Belly half of a pocket drone's body. Datum: body centre on the ground; x aft, z up; mm.
1. Upper half meets it at z 15.2, ±16.8 by ±18.1, with radius 5 horns round the fold axes at x, y ±20.3. There its 3.4 posts reach down to z 11.9; 1.4 × 7 screws come from below.
2. Arm eyes: radius 3.5, bore 3.5, z 10.3–15.05. The 3.7 wide beams swing 125° out to the diagonal, click by 0.42 deep notches, and push their stops with 0.37 N·m.
3. Battery leaves aft: x −12.7 to 16.6, 22.7 wide, top z 11.8, 1.8 bevels; rails 1.1 × 1.7 at z 8.45; barbs end at x 14.8, y ±15.2.
4. Forward: plug 5.2 × 4.1, z 9.3; camera 6 square, 4.4 lens, z 15.2.
5. Circuit board: underside z 17.3, holes ±6.5, ±9.6; hot video board beneath. Beside it, at x ±10.4, y ±13.2, the upper half clamps each motor's two 0.5 leads, level with the board's top.
6. One mould slide; 200,000 yearly.

The battery takes the one slide, so everything else must draw straight up or down. The shell is moulded in ABS and parted at z 15.2. Its bay widens by 0.52° toward the tail, which frees the slide, and flares at the mouth to lead the battery in.

Each horn carries the lower part of a 3.4 mm post on a shoulder at z 10.3, where the arm's eye lies. A 1.2 mm rib ties the post to the wall that stops the opened arm. The ends of the horn's opening are the stops. They lean 3° where the mould shuts, but keep a nearly upright face for the opened arm. A free-standing rib, 1.25 mm thick, carries the bump that clicks into the eye.

Two lugs under the floor start at y ±14.5, so the battery's barbs catch by 0.7 mm. Two bosses take the board's screws, and two pegs locate it. Notches beside the lens and five slots under each side carry air past the video board.

CAD program (CadQuery, mm):

```python
"""Lower shell."""

import math
import cadquery as cq

PIVOT = 20.3  # the fold axes stand at x, y = +-PIVOT
FOLD = 125  # from the body's side to the diagonal
WALL = 1.05
DRAFT = 0.6  # ribs and pockets
SIDE_DRAFT = 1.5
SHUT_OFF = 3  # where a blade of the mould shuts on its other half
TUCK = 13  # lean of the lower shell's sides under the arms
BODY_X, BODY_Y = 16.8, 18.1  # half sizes at the seam
HORN_R = 5
END_COVE, SIDE_COVE = (8.8, 4), (8.1, 5)  # where the blend into a horn begins, and its radius
SEAM = 15.2
DECK = 6.2  # underside of the lower shell
FLOOR = 1.05
RIB = 1.2  # at its root
HOOD_Z = 21
HOOD_DRAFT = 12
DISC_X = -5.2
GILLS, GILL_PITCH, GILL_W, GILL_Y, GILL_TOP = 5, 2.8, 1.5, 14.4, 9.4  # air outlets under each side
INLET_Y, INLET_W, INLET_H = 4.8, 2.4, 4.2  # air inlets on both sides of the lens
PLAY = 0.1  # of what lies in a pocket
BUTTON_X = 12.4
PAD_R = 5.6
PAD_END = 18
EYE_R = 3.5
POST_D = 3.4
POST_SPLIT = 11.9
SHOULDER_D, SHOULDER_Z, END_PLAY = 4.8, 10.3, 0.15
BRACE_AT = -60  # a rib ties each post to the wall that stops the opened arm
PILOT_D = 1.1
CLEAR_D = 1.6
HEAD_ROOM = 3.1
BOARD_SCREW = 4
HEAD_Z = 8.9
FINGER_AT, FINGER_T, FINGER_W, FINGER_HEAD = 4.2, 1.25, 3.5, 13.9  # detent rib, which narrows from its root
DETENT, DETENT_FLAT = 0.42, 0.4  # depth and land of the 90 degree notch, which lets go at about 16 mN m
BEAM_W = 3.7
CASE_X0, CASE_X1, CASE_W, CASE_H, CASE_Z = -12.7, 16.6, 22.7, 10.1, 1.7  # its floor is the belly, CASE_Z above the soles
CASE_SPLIT = 6.6
CASE_KEY = 1.8
RAIL, RAIL_Z, RAIL_H, RAIL_PLAY = 1.1, 8.45, 1.7, 0.1  # at the nose; rails and grooves widen alike toward the tail
LATCH_TIP = 14.8
LATCH_GAP = 1.1
LATCH_T = 1.9
LATCH_PLAY = 0.2
KEEPER = (2, 1.3, 1.8)  # lugs under the shell, behind the barbs
BAY_PLAY, BAY_DRAFT, BAY_LEAD = 0.2, 0.52, 0.3
PLUG, PLUG_FLANGE = (3.8, 5.2, 4.1), (0.8, 7.2)
SOCKET_NECK = (3.4, 1.9)
DIVIDER_WINDOWS = [(-11.2, -3.5, -7.3, 7.3, 1.5), (3.5, 12.8, -7.3, 7.3, 1.5)]
BOARD_T = 0.8
BOARD_Z = 17.3
BOARD_SCREWS, BOARD_PEGS, BOARD_PEG_D = [(-6.5, 9.6), (6.5, -9.6)], [(6.5, 9.6), (-6.5, -9.6)], 1.4
BOSS_D = 3.1
CAMERA = 6
CAMERA_DEEP = 2.8
LENS_D = 4.4
RIBBON_Z = 15.6
FORK_AT = (10.4, 13.2)
FORK_H = 0.8
FORK_SLOT = 1.1
DIAGONAL = PIVOT * math.sqrt(2)
EYE_Z1 = SEAM - END_PLAY
TUCK_Z = SHOULDER_Z - 0.3
BAY_X, BAY_Y, BAY_TOP = CASE_X0 - 0.05, CASE_W / 2 + BAY_PLAY, CASE_Z + CASE_H + BAY_PLAY
BULKHEAD = BAY_X - WALL - 0.05
DIVIDER = BAY_TOP + FLOOR + 0.25
SOCKET_Z = CASE_SPLIT + (SOCKET_NECK[1] + PLAY) / 2
PLUG_X, PLUG_Z = BAY_X - 0.05, CASE_Z + SOCKET_Z
LATCH_Y = CASE_W / 2 + LATCH_GAP  # the arms' inner faces
KEEPER_Y = LATCH_Y + LATCH_T + 0.15
BOARD_TOP = BOARD_Z + BOARD_T


def tan(degrees):
    return math.tan(math.radians(degrees))


def polar(r, degrees):
    return cq.Vector(r * math.cos(math.radians(degrees)), r * math.sin(math.radians(degrees)))


QUARTER = [(BODY_X + END_COVE[1], END_COVE[0], -END_COVE[1]), (PIVOT, PIVOT, HORN_R), (SIDE_COVE[0], BODY_Y + SIDE_COVE[1], -SIDE_COVE[1])]
HALF = QUARTER + [(-x, y, r) for x, y, r in reversed(QUARTER)]
BODY = HALF + [(-x, -y, r) for x, y, r in HALF]
HOOD = [(DISC_X, 0, 4.8), (-10.9, 6.4, -1.6), (-15.3, 5.5, 2), (-15.3, -5.5, 2), (-10.9, -6.4, -1.6)]
PAD = [(BUTTON_X, 0, PAD_R), (PAD_END - 1.6, 1.6 - PAD_R, 1.6), (PAD_END - 1.6, PAD_R - 1.6, 1.6)]
NOSE_GROWTH = (HOOD_Z - SEAM) * tan(HOOD_DRAFT)  # the hood's outline is given at HOOD_Z


def oblong(x0, x1, y0, y1, r):
    return [(x1 - r, y1 - r, r), (x0 + r, y1 - r, r), (x0 + r, y0 + r, r), (x1 - r, y0 + r, r)]


def outline(rounds, z, grow=0.0):
    """The wire around those circles, along their tangents, at height z, grown all round."""
    rounds = [(cq.Vector(x, y), r + grow) for x, y, r in rounds]
    runs = []
    for (a, ra), (b, rb) in zip(rounds, rounds[1:] + rounds[:1]):
        out = polar(1, math.degrees(math.atan2((b - a).y, (b - a).x) - math.acos((ra - rb) / (b - a).Length)))
        runs.append((a + out * ra, b + out * rb))
    path = cq.Workplane(origin=(0, 0, z)).moveTo(runs[0][0].x, runs[0][0].y)
    for (_, end), (onward, _) in zip(runs, runs[1:] + runs[:1]):
        path = path.lineTo(end.x, end.y).tangentArcPoint((onward.x, onward.y), relative=False)
    return path.close().val()


def lofted(*wires):
    return cq.Workplane(obj=cq.Solid.makeLoft(list(wires), True))


def drafted(rounds, z0, z1, draft, grow=0.0):
    """An outline drawn from z0 to z1, narrowing by the draft."""
    return lofted(outline(rounds, z0, grow), outline(rounds, z1, grow - abs(z1 - z0) * tan(draft)))


def rib(x0, x1, y0, y1, z0, z1, draft=DRAFT):
    """A square-cornered block from z0 to z1, narrowing by the draft."""
    length, width, less = abs(x1 - x0), abs(y1 - y0), 2 * abs(z1 - z0) * tan(draft)
    return (
        cq.Workplane(origin=((x0 + x1) / 2, (y0 + y1) / 2, z0))
        .rect(length, width)
        .workplane(offset=z1 - z0)
        .rect(length - less, width - less)
        .loft(ruled=True)
    )


def turned(*profile, arc=360):
    """Points (r, z) revolved about z; less than a turn lies evenly about +x."""
    return (
        cq.Workplane("XZ")
        .polyline(profile)
        .close()
        .revolve(arc, (0, 0, 0), (0, 1, 0))
        .rotate((0, 0, 0), (0, 0, 1), -arc / 2)
    )


def peg(d, z0, z1, draft=0.0, lead=0.0):
    """A round pin from its root at z0 to its tip at z1, with a lead-in there."""
    tip, back = d / 2 - abs(z1 - z0) * tan(draft), math.copysign(lead, z1 - z0)
    return turned((0, z0), (d / 2, z0), *([(tip, z1 - back)] if lead else []), (tip - lead, z1), (0, z1))


HORNS = cq.Workplane().polarArray(DIAGONAL, 45, 360, 4)  # the fold axes, with +x outward along the diagonal
FORKS = cq.Workplane().rarray(2 * FORK_AT[0], 2 * FORK_AT[1], 2, 2)


def lens_window():
    return cq.Workplane("YZ", origin=(BULKHEAD - CAMERA_DEEP, 0, SEAM)).circle(LENS_D / 2 + PLAY).extrude(-3)


def tapered(half, *stations):
    """A section that is alike on both sides, drawn along x through stations (x, lead-in); half(more) gives its right side, grown by the bay's draft."""
    wires = []
    for x, lead in stations:
        points = half((x - BAY_X) * tan(BAY_DRAFT), lead)
        points = points + [(-y, z) for y, z in reversed(points)]
        wires.append(cq.Wire.makePolygon([cq.Vector(x, y, z) for y, z in points], close=True))
    return lofted(*wires)


def rail_section(more, lead):
    y, half = CASE_W / 2 + RAIL + more + lead, RAIL_H / 2 + more + lead
    return [(y, RAIL_Z - half), (y, RAIL_Z + half)]


def bay_section(more, lead):
    (groove, low), (_, high) = rail_section(more + RAIL_PLAY, lead)
    side, top = BAY_Y + more + lead, BAY_TOP + more
    return [(side, DECK - 0.5 - more), (side, low), (groove, low), (groove, high), (side, high), (side, top - CASE_KEY - 0.1), (side - CASE_KEY - 0.1, top)]


def bay(end=PIVOT + 1):
    """The battery's bay: open below, with a groove for each rail; it widens toward the tail and flares at its mouth."""
    return tapered(bay_section, (BAY_X, 0), (CASE_X1 - 1, 0), (CASE_X1, BAY_LEAD), (end, BAY_LEAD))


def bay_walls():
    """The block that the bay lies in, from the shell's floor up to the divider."""
    side, knee = BAY_Y + RAIL + RIB + BAY_LEAD, RAIL_Z + RAIL_H / 2 + FLOOR
    half = [(side, DECK + FLOOR - 0.1), (side - 0.05, knee), (side - 0.05 - (DIVIDER - knee), DIVIDER)]
    return (
        cq.Workplane("YZ", origin=(BULKHEAD - 1, 0, 0))
        .polyline(half + [(-y, z) for y, z in reversed(half)])
        .close()
        .extrude(PIVOT + 2 - BULKHEAD)
        .intersect(rib(BULKHEAD, PIVOT + 2, -PIVOT, PIVOT, DECK + FLOOR - 0.2, DIVIDER + 1))
    )


def gills():
    """Air leaves by slots in both lower edges of the shell."""
    slot = rib(-GILL_W / 2, GILL_W / 2, GILL_Y, BODY_Y + 1, DECK - 0.5, GILL_TOP, SIDE_DRAFT)
    return cq.Workplane().rarray(GILL_PITCH, 1, GILLS, 1).eachpoint(slot.mirror("XZ", union=True))


def inlets():
    """Air enters by a notch on each side of the lens, and passes over the Wi-Fi board."""
    notch = rib(-PIVOT, 1 - BODY_X, -INLET_W / 2, INLET_W / 2, SEAM + 0.5, SEAM - INLET_H, SHUT_OFF)
    return cq.Workplane().pushPoints([(0, -INLET_Y), (0, INLET_Y)]).eachpoint(notch)


def lead_fork():
    """A pillar beside the board, with a flared slot level with its top."""
    top, half = BOARD_TOP + FORK_H, FORK_SLOT / 2
    slot = (
        cq.Workplane("XZ")
        .polyline([(half, BOARD_TOP), (half, top - 0.3), (half + 0.3, top), (-half - 0.3, top), (-half, top - 0.3), (-half, BOARD_TOP)])
        .close()
        .extrude(RIB, both=True)
    )
    return rib(-half - RIB, half + RIB, -RIB / 2, RIB / 2, RAIL_Z + RAIL_H, top).cut(slot)


def tucked(z0, z1, grow=0.0):
    """The body's outline from z0 down to z1: nearly upright beside the arms, leaning in below them."""
    knee = grow - (z0 - TUCK_Z) * tan(SIDE_DRAFT)
    return lofted(outline(BODY, z0, grow), outline(BODY, TUCK_Z, knee), outline(BODY, z1, knee - (TUCK_Z - z1) * tan(TUCK)))


def lower_room():
    """The hollow of the lower shell before the bay is built into it."""
    more = 0.5 * tan(SIDE_DRAFT) - WALL
    return (
        tucked(SEAM + 0.5, DECK + FLOOR, more)
        .union(drafted(HOOD, SEAM + 0.5, DECK + FLOOR, SIDE_DRAFT, NOSE_GROWTH + more))
        .union(drafted(PAD, SEAM + 0.5, DIVIDER, SIDE_DRAFT, more))
    )


def arm_sweep(lean):
    """The room that the beam swings through, widening upward by that lean."""
    half, reach = BEAM_W / 2 + 0.02, HORN_R + 3.5
    return (
        cq.Workplane(origin=(0, 0, SHOULDER_Z))
        .polyline([polar(-half / math.sin(math.radians(FOLD / 2)), FOLD / 2), cq.Vector(reach, -half), polar(reach, FOLD / 2), polar(reach, FOLD) + polar(half, FOLD + 90)])
        .close()
        .extrude(SEAM - SHOULDER_Z + 0.5, taper=-lean)
    )


def arm_opening():
    """The opening in a horn's wall. Its two ends are the arm's stops; they lean as shut-offs, but for an upright face that bears the opened arm."""
    bearing = turned((0, SHOULDER_Z), (HORN_R - 0.25, SHOULDER_Z), (HORN_R - 0.31, SEAM + 1), (0, SEAM + 1), arc=90)
    return arm_sweep(SHUT_OFF).cut(bearing.rotate((0, 0, 0), (0, 0, 1), -45)).union(arm_sweep(DRAFT))


def detent_taper(x0, x1, z0, z1, front):
    """A block as wide as the detent rib, from z0 up to z1: its flanks lean as shut-offs, its back by the draft, and its face toward the post by front."""
    wires = []
    for z in (z0, z1):
        back, face = x0 + (z - z0) * tan(DRAFT), x1 - (z - z0) * tan(front)
        half = FINGER_W / 2 - (z - DECK - FLOOR) * tan(SHUT_OFF)
        corners = [(back, -half), (face, -half), (face, half), (back, half)]
        wires.append(cq.Wire.makePolygon([cq.Vector(x, y, z) for x, y in corners], close=True))
    return lofted(*wires)


def detent_window():
    """Frees the face of the detent rib and the underside of its bump."""
    low = DECK - 0.5
    return detent_taper(-FINGER_AT, DETENT - EYE_R + 0.03 + (FINGER_HEAD - low) * tan(SHUT_OFF), low, FINGER_HEAD, SHUT_OFF)


def head_room():
    return peg(HEAD_ROOM, DECK - 0.5, HEAD_Z, DRAFT)


def bump():
    """On the detent rib; its top is bevelled, so that the eye pushes it aside on its way in."""
    top, tip = EYE_Z1 - 0.1, DETENT - EYE_R
    run = FINGER_AT - EYE_R + DETENT
    return (
        cq.Workplane(origin=(0, 0, FINGER_HEAD))
        .polyline([(tip, -DETENT_FLAT / 2), (tip, DETENT_FLAT / 2), (tip - run, DETENT_FLAT / 2 + run), (tip - run, -DETENT_FLAT / 2 - run)])
        .close()
        .extrude(top - FINGER_HEAD)
        .cut(turned((0, top - 0.3), (-tip, top - 0.3), (0.35 - tip, top + 0.05), (0, top + 0.05)))
    )


def plug_slot():
    half = (PLUG[1] + PLAY) / 2 + (SEAM - DECK - FLOOR) * tan(DRAFT)
    return rib(BULKHEAD - 0.3, BAY_X + 2.5, -half, half, SEAM, PLUG_Z - PLUG[2] / 2)


def make_lower_shell():
    tub = DECK + FLOOR
    body = tucked(SEAM, DECK).faces("<Z").edges().fillet(1)
    hood = drafted(HOOD, SEAM, DECK, SIDE_DRAFT, NOSE_GROWTH).faces("<Z").edges().fillet(0.9)
    shell = (
        body.union(hood)
        .union(drafted(PAD, SEAM, BAY_TOP - 0.5, SIDE_DRAFT, 0.06))
        .cut(lower_room().cut(bay_walls()))
        .cut(bay())
    )
    # Horns: opening for the arm, lower half of the post with its brace, detent rib
    brace = rib(SHOULDER_D / 2 - 0.3, HORN_R - 0.9, -RIB / 2, RIB / 2, tub - 0.1, TUCK_Z).rotate((0, 0, 0), (0, 0, 1), BRACE_AT)
    shell = (
        shell.cut(HORNS.eachpoint(arm_opening()))
        .union(HORNS.eachpoint(peg(SHOULDER_D + 0.1, tub - 0.1, SHOULDER_Z, DRAFT)))
        .union(HORNS.eachpoint(peg(POST_D, SHOULDER_Z, POST_SPLIT, DRAFT, 0.3)))
        .union(HORNS.eachpoint(brace))
        .cut(HORNS.eachpoint(head_room()))
        .cut(HORNS.eachpoint(peg(CLEAR_D, HEAD_Z - 0.1, POST_SPLIT, DRAFT)))
        .union(HORNS.eachpoint(detent_taper(-FINGER_AT - FINGER_T, 0.2 - FINGER_AT, tub - 0.1, EYE_Z1 - 0.1, DRAFT)))
        .union(HORNS.eachpoint(bump()))
        .cut(HORNS.eachpoint(detent_window()))
    )
    # Bosses and pegs of the flight board, and the forks beside it
    screws, pegs = cq.Workplane().pushPoints(BOARD_SCREWS), cq.Workplane().pushPoints(BOARD_PEGS)
    bosses = cq.Workplane().pushPoints(BOARD_SCREWS + BOARD_PEGS)
    shell = (
        shell.union(bosses.eachpoint(peg(BOSS_D, DIVIDER - 0.5, BOARD_Z, DRAFT)))
        .cut(screws.eachpoint(peg(PILOT_D, BOARD_Z, BOARD_TOP - BOARD_SCREW - 0.55)))
        .union(pegs.eachpoint(peg(BOARD_PEG_D, BOARD_Z, BOARD_TOP + 0.4, lead=0.3)))
        .union(FORKS.eachpoint(lead_fork()))
    )
    # Windows in the divider, and the way of the cooling air
    for window in DIVIDER_WINDOWS:
        shell = shell.cut(drafted(oblong(*window), DIVIDER + 0.1, BAY_TOP - 0.1, 3))
    shell = shell.cut(gills()).cut(inlets())
    # Nose: the plug drops into a slot in the bulkhead, its flange between that and two posts, on which the camera sits
    ledge, nose = SEAM - CAMERA / 2, HOOD[2][0] - HOOD[2][2] - NOSE_GROWTH + 0.7
    slot, post = (PLUG[1] + PLAY) / 2, BULKHEAD - PLUG_FLANGE[0] - PLAY
    for side in (-1, 1):
        shell = (
            shell.union(rib(post - 1.1, post, side * (slot - 0.04), side * (slot + 1.5), tub - 0.1, ledge))
            .union(rib(post - 1.04, post - 0.06, side * (CAMERA + PLAY) / 2, side * (slot + 1.44), ledge - 0.1, ledge + 1.3))
            .union(rib(BULKHEAD + 0.07, BAY_X + 0.1, side * (slot - 0.1), side * (slot + RIB), DIVIDER - 0.1, RIBBON_Z - 1.1))
            .union(rib(LATCH_TIP + LATCH_PLAY, LATCH_TIP + LATCH_PLAY + KEEPER[0], side * KEEPER_Y, side * (KEEPER_Y + KEEPER[1]), DECK + 0.1, DECK - KEEPER[2]))  # keeper of the battery's latch
        )
    return (
        shell.union(rib(nose, PLUG_X - PLUG[0] - 0.05, -RIB / 2, RIB / 2, tub - 0.1, ledge))
        .union(rib(nose, BULKHEAD - CAMERA_DEEP - 0.1, -0.51, 0.51, ledge - 0.1, ledge + 0.7))
        .cut(plug_slot())
        .cut(lens_window())
    )


result = make_lower_shell()
```
